Design the lower half of a folding quadcopter's body, between its waist and its base tray. Heights are from the tray's underside, positions from the centre, camera toward -y.

- Tray: rim 56.4 square at height 7, its inside 54.3 square from 6.3 up. Its eight 1.4 mm screws rise through seats ending at 3.6, at (±22.3, ±16.3) and (±9.3, ±22.3).
- Waist: a light ring starts at 35, with an 18.4 square spigot 0.7 lower. A lamp board lies at 34.6; its three pins project at (-4.8, 4.8). Two 1.7 mm screws pass up at (5.6, 5.6) and (-5.6, -5.6), a 1.85 peg comes down at (5.6, -5.6), and plugs need a central 10 mm hole.
- Catches: a 2.5 x 2.5 disc magnet on each side, face 28.1 out at height 12.3, pulled outward with 2.7 N.
- Battery socket: top at 7.75, centred at (-18.9, -9); keep it down.
- Camera nose: up to 8.8 across, pointing 10° down, its front 3.1 high at y -28.2; clear it.
- Folded propeller hubs reach 11.5 from the centre at height 36.

The battery and video board inside give off heat. Make 100,000 a year.

The hubs pinch the waist and the tray wants a full-width rim, so I draw a flared square shell, 20.6 wide at the neck and 56.4 at the foot. It is ABS, moulded along its axis, with 0.9 walls under shallow flutes.

The catch magnets must stand 28.1 out, where the flare has already drawn in. Each gets a post growing from the shell, 4.5 wide and narrowing to 3.6 at its tip. The posts are cored from below to avoid thick plastic. Their magnet seats face sideways, and those four seats are the only features that need slides.

Sixteen vents, 1.1 wide, are cut vertically through the sloping wall, so they come out with the mould's normal opening.

Eight long bosses reach down to the tray's screw seats. A thin rib ends 0.05 above the battery socket and keeps it in place. The deck at the neck has a 4.1 x 1.6 slot for the lamp board's pins. The front rim is cut away round the camera's nose.

CAD program (FreeCAD, mm):

```python
"""Lower body."""

import math
import FreeCAD as App
import Part
from FreeCAD import Vector

CUBE = 72
WALL, THIN = 1, 0.9
DRAFT = 1
PIN_DRAFT = 0.55
RIM_R = 3
RIM_H = 7
NODE = 11.5  # half width of the block that trims the posts' cores
QUARTERS = (0, 90, 180, 270)
EAR_OUT = 19.5
GLUE_GAP = 0.06  # a side
DISC_MAGNET = (2.5, 2.5)
CATCH_X = 23.7
BODY_HALF, WAIST_HALF, WAIST_R = 28.2, 10.3, 2.3
WAIST_Z = 36.6
RING_Z = (35, 37)
FLANGE = 1
FLARE_WALL = THIN  # under the flutes
FLUTES, FLUTE_DEEP, FLUTE_SHARE = 8, 0.2, 0.5
VENT_SPAN, VENT_W = (17.6, 20.8), 1.1
POST_TIP, POST_W = 28, 3.6
POST_ROOT_W = 4.5  # behind its tip, round the magnet
POST_Z = CUBE / 2 - CATCH_X
LIP_HALF, LIP_H = 26.95, 0.7
RING_LIP = 9.2
SPIGOT = 0.7
WAIST_HOLE = 10  # passes the battery socket and the video plug
WAIST_SCREWS = [(5.6, 5.6), (-5.6, -5.6)]
WAIST_KEY = (5.6, -5.6)  # a peg that lets the lamp board and the lower body go on one way only
PILOT = 1.12
BOSS_D = 3.2
WAIST_CLEAR = 2
WAIST_BOSS = 3.5
SIDE_SCREWS = [(sx * 22.3, sy * 16.3) for sx in (1, -1) for sy in (1, -1)]
TRAY_SCREWS = SIDE_SCREWS + [(sx * 9.3, sy * 22.3) for sx in (1, -1) for sy in (1, -1)]
TRAY_SEAT = 2.6
DOOR_GAP = 0.15
TRAY_WALL = THIN
STEP_Z = 2 * TRAY_WALL + DOOR_GAP  # underside of the battery socket
CAMERA_AT, CAMERA_TILT = (0, -28.2, 3.1), 10
NOSE_D, NOSE_ROOT_D, NOSE_L = 7.8, 8.8, 5
PLUG_PITCH = 1.25
LAMP_Z = 34.6
LAMP_CORNER, LAMP_TURN = 6.8, 45  # the lamp board's socket lies across its free corner, this far from the middle
LAMP_PIN_SLOT = 1.6  # wide, in the lower body's deck, for that socket's pins and their solder
POWER_SOCKET = (4.4, 8, 5.8)
POWER_AT = (-18.9, -9, STEP_Z + POWER_SOCKET[2] / 2)


def turned(turn, x, y, z=0):
    """A point turned about the z axis."""
    return App.Rotation(Vector(0, 0, 1), turn).multVec(Vector(x, y, z))


def around(shape):
    """Four copies of a shape, one a side."""
    return [shape.rotated(Vector(0, 0, 0), Vector(0, 0, 1), turn) for turn in QUARTERS]


def line(start, end):
    return Part.LineSegment(start, end).toShape()


def arc(start, middle, end):
    return Part.Arc(start, middle, end).toShape()


def rounded_square(z, half, radius):
    flat = half - radius
    middle = flat + radius * math.sqrt(0.5)
    edges = []
    for turn in QUARTERS:
        edges.append(line(turned(turn, half, -flat, z), turned(turn, half, flat, z)))
        edges.append(arc(turned(turn, half, flat, z), turned(turn, middle, middle, z), turned(turn, flat, half, z)))
    return Part.Wire(edges)


def slot(start, end, width):
    """A slot's face, from the centre of one round end to that of the other."""
    along = (end - start).normalize() * (width / 2)
    side = Vector(-along.y, along.x, 0)
    return Part.Face(Part.Wire([
        line(start - side, end - side),
        arc(end - side, end + along, end + side),
        line(end + side, start + side),
        arc(start + side, start - along, start - side),
    ]))


def tapered(*rows):
    """A solid through rounded squares (z, half width, corner radius)."""
    return Part.makeLoft([rounded_square(*row) for row in rows], True, True)


def slab(xs, ys, zs, draft=0):
    """A block that narrows by its draft from the first height to the second."""
    sections = []
    for z in zs:
        less = abs(z - zs[0]) * math.tan(math.radians(draft))
        x1, x2 = min(xs) + less, max(xs) - less
        y1, y2 = min(ys) + less, max(ys) - less
        sections.append(Part.makePolygon([Vector(x1, y1, z), Vector(x2, y1, z), Vector(x2, y2, z), Vector(x1, y2, z), Vector(x1, y1, z)]))
    return Part.makeLoft(sections, True, True)


def pegs(places, d, zs, draft=0):
    """Round bosses or core pins, d across at the first height and narrowing to the second."""
    high = abs(zs[1] - zs[0])
    way = Vector(0, 0, math.copysign(1, zs[1] - zs[0]))
    solids = []
    for x, y in places:
        base = Vector(x, y, zs[0])
        if draft:
            solids.append(Part.makeCone(d / 2, d / 2 - high * math.tan(math.radians(draft)), high, base, way))
        else:
            solids.append(Part.makeCylinder(d / 2, high, base, way))
    return solids


def both(half):
    return -half, half


LOWER = (RIM_H + FLANGE, RING_Z[0])  # each flare: the heights of its rim and of its neck


def flare_arc(flare):
    """Radius of a flare's side, the way from the waist to its rim, and the angle at the rim."""
    rise, spread = flare[0] - WAIST_Z, BODY_HALF - WAIST_HALF
    radius = (rise ** 2 + spread ** 2) / (2 * spread)
    return radius, math.copysign(1, rise), math.asin(abs(rise) / radius)


def corner_radius(half):
    return WAIST_R + (RIM_R - WAIST_R) * (half - WAIST_HALF) / (BODY_HALF - WAIST_HALF)


def flute_offset(half, number):
    """How far a flute lies from the middle of its side, where the body is this wide."""
    return (half - corner_radius(half)) * (2 * number + 1 - FLUTES) / FLUTES


def fluted_square(z, half, deep):
    radius = corner_radius(half)
    flat, cut = half - radius, FLUTE_SHARE * (half - radius) / FLUTES
    middle = flat + radius * math.sqrt(0.5)
    edges = []
    for turn in QUARTERS:
        start = -flat
        for y in [flute_offset(half, k) for k in range(FLUTES)]:
            edges.append(line(turned(turn, half, start, z), turned(turn, half, y - cut, z)))
            edges.append(arc(turned(turn, half, y - cut, z), turned(turn, half - deep, y, z), turned(turn, half, y + cut, z)))
            start = y + cut
        edges.append(line(turned(turn, half, start, z), turned(turn, half, flat, z)))
        edges.append(arc(turned(turn, half, flat, z), turned(turn, middle, middle, z), turned(turn, flat, half, z)))
    return Part.Wire(edges)


def flare_skin(flare):
    """The outside of one half of the hourglass; the flutes fan out and die away toward the rim."""
    radius, way, rim_angle = flare_arc(flare)
    neck_angle = math.asin(abs(flare[1] - WAIST_Z) / radius)
    depths = (1, 1, 1, 1, 0.9, 0.6, 0.25, 0.06, 0.04, 0.04)
    sections = []
    for k, share in enumerate(depths):
        angle = neck_angle + (rim_angle - neck_angle) * k / (len(depths) - 1)
        sections.append(fluted_square(WAIST_Z + way * radius * math.sin(angle), WAIST_HALF + radius * (1 - math.cos(angle)), share * FLUTE_DEEP))
    skin = Part.makeLoft(sections, True, False, False, 8)
    return skin.fuse(Part.Face(sections[-1]).extrude(Vector(0, 0, way * FLANGE)))


def flare_room(flare, wall):
    """All that lies more than wall inside a flare, from its deck to past its rim."""
    radius, way, _ = flare_arc(flare)
    deck = flare[1] + way * (SPIGOT + 0.2 + WALL * wall / FLARE_WALL)
    mouth = LIP_HALF - WALL * wall / FLARE_WALL
    arcs = [radius + wall * (1 + share * FLUTE_DEEP / FLARE_WALL) for share in (1, 1, 1, 0.9, 0.6, 0.25, 0.06, 0.04)]  # thicker where the flutes are deep
    first, last = math.asin(abs(deck - WAIST_Z) / arcs[0]), math.acos((WAIST_HALF + radius - mouth) / arcs[-1])
    sections = []
    for k, reach in enumerate(arcs):
        angle = first + (last - first) * k / (len(arcs) - 1)
        half = WAIST_HALF + radius - reach * math.cos(angle)
        sections.append(rounded_square(WAIST_Z + way * reach * math.sin(angle), half, corner_radius(half) - WALL * wall / FLARE_WALL))
    room = Part.makeLoft(sections, True, False, False, 8)
    return room.fuse(Part.Face(sections[-1]).extrude(Vector(0, 0, way * 5)))


def flare_shell(flare, outside):
    """One half of the hourglass: locating lips at its rim, a seat for the ring and a deck at its neck."""
    way = flare_arc(flare)[1]
    rim, neck = flare[0] + way * FLANGE, flare[1]
    lips = Part.Face(rounded_square(rim, LIP_HALF, RIM_R - WALL)).extrude(Vector(0, 0, way * LIP_H))
    lips = lips.cut(slab(both(BODY_HALF), both(EAR_OUT + 0.5), (rim, rim + way * LIP_H)))
    lips = lips.cut(slab(both(EAR_OUT + 0.5), both(BODY_HALF), (rim, rim + way * LIP_H)))
    shell = flare_skin(flare).fuse(outside)
    shell = shell.fuse(lips.Solids)
    shell = shell.cut(flare_room(flare, FLARE_WALL))
    shell = shell.cut(tapered(*[(z, RING_LIP + 0.1, WAIST_R - WALL) for z in (neck, neck + way * (SPIGOT + 0.2))]))
    return shell.cut(pegs([(0, 0)], WAIST_HOLE, (neck, neck + way * 3)))


def post_section(x, half, low):
    """A post's outline across the x axis: an arch on slightly spread legs."""
    legs = Part.makePolygon([Vector(x, -half, POST_Z), Vector(x, -half - 0.1, low), Vector(x, half + 0.1, low), Vector(x, half, POST_Z)])
    arch = arc(Vector(x, half, POST_Z), Vector(x, 0, POST_Z + half), Vector(x, -half, POST_Z))
    return Part.Wire(legs.Edges + [arch])


def catch_posts():
    rows = ((POST_TIP, POST_W / 2), (POST_TIP - 0.7, POST_ROOT_W / 2), (VENT_SPAN[0], POST_ROOT_W / 2))
    return around(Part.makeLoft([post_section(x, half, RIM_H + 0.5) for x, half in rows], True, True))


def post_cores():
    """Each post is hollow from below, behind its magnet"""
    half = POST_ROOT_W / 2 - WALL
    core = Part.Face(post_section(VENT_SPAN[0], half, RIM_H)).extrude(Vector(POST_TIP, 0, 0))
    core = core.common(slab((0, POST_TIP - DISC_MAGNET[1] - THIN + 0.1), both(NODE), (RIM_H, POST_Z + POST_W), DRAFT))
    return around(core)


def camera_place():
    """The camera's frame: its origin in the front face, z along the line of sight."""
    return App.Placement(Vector(*CAMERA_AT), App.Rotation(Vector(1, 0, 0), 90 + CAMERA_TILT))


def pin_row(count):
    return [(k - (count - 1) / 2) * PLUG_PITCH for k in range(count)]


def lamp_pads(z):
    return [turned(LAMP_TURN, s, LAMP_CORNER, z) for s in pin_row(3)]


deck = RING_Z[0] - SPIGOT - 0.2
bosses = pegs(TRAY_SCREWS, BOSS_D + 0.1, (POST_Z + 3, TRAY_SEAT + WALL), 0.6)
keeper = POWER_AT[1] + 0.6  # a rib keeps the battery socket down in its cradle
bosses.append(slab((POWER_AT[0] - 1.7, POWER_AT[0] + 0.7), (keeper - WALL / 2, keeper + WALL / 2), (POST_Z + 4, STEP_Z + POWER_SOCKET[2] + 0.05), PIN_DRAFT))
boss_room = flare_room(LOWER, FLARE_WALL / 2)
bosses = [boss.common(boss_room) for boss in bosses]

body = flare_shell(LOWER, catch_posts())
body = body.cut(post_cores())
magnet_deep = DISC_MAGNET[1] - 0.1
body = body.cut(around(Part.makeCylinder(DISC_MAGNET[0] / 2 + GLUE_GAP, 2 * magnet_deep, Vector(POST_TIP - magnet_deep, 0, POST_Z), Vector(1, 0, 0))))

vents = []  # four vents a side, in line with the flutes
for turn in QUARTERS:
    for number in (1, 2, FLUTES - 3, FLUTES - 2):
        start, end = [turned(turn, half, flute_offset(half, number), POST_Z - 2) for half in VENT_SPAN]
        inset = (end - start).normalize() * (VENT_W / 2)
        vents.append(slot(start + inset, end - inset, VENT_W).extrude(Vector(0, 0, 8)))
body = body.cut(vents)

body = body.fuse(bosses)
body = body.cut(pegs(TRAY_SCREWS, PILOT, (TRAY_SEAT + WALL, POST_Z - 2.3), PIN_DRAFT))
body = body.cut(pegs(TRAY_SCREWS, PILOT + 0.5, (TRAY_SEAT + WALL, TRAY_SEAT + WALL + 0.3), 45))
body = body.fuse(pegs(WAIST_SCREWS, WAIST_BOSS, (deck, LAMP_Z)))
body = body.cut(pegs([*WAIST_SCREWS, WAIST_KEY], WAIST_CLEAR, (LAMP_Z, deck - WALL - 1)))
body = body.cut(pegs([(0, 0)], WAIST_HOLE + 0.8, (deck, deck - 0.45), 45))

# room for the pins of the lamp board's socket
pads = lamp_pads(deck)
body = body.cut(slot(pads[0], pads[-1], LAMP_PIN_SLOT).extrude(Vector(0, 0, -2 * WALL)))

nose = pegs([(0, 0)], NOSE_ROOT_D + 0.1, (-NOSE_L, 0), math.degrees(math.atan((NOSE_ROOT_D - NOSE_D) / 2 / NOSE_L)))[0]
body = body.cut(nose.transformed(camera_place().toMatrix()))

result = body.removeSplitter()
Part.show(result)
```
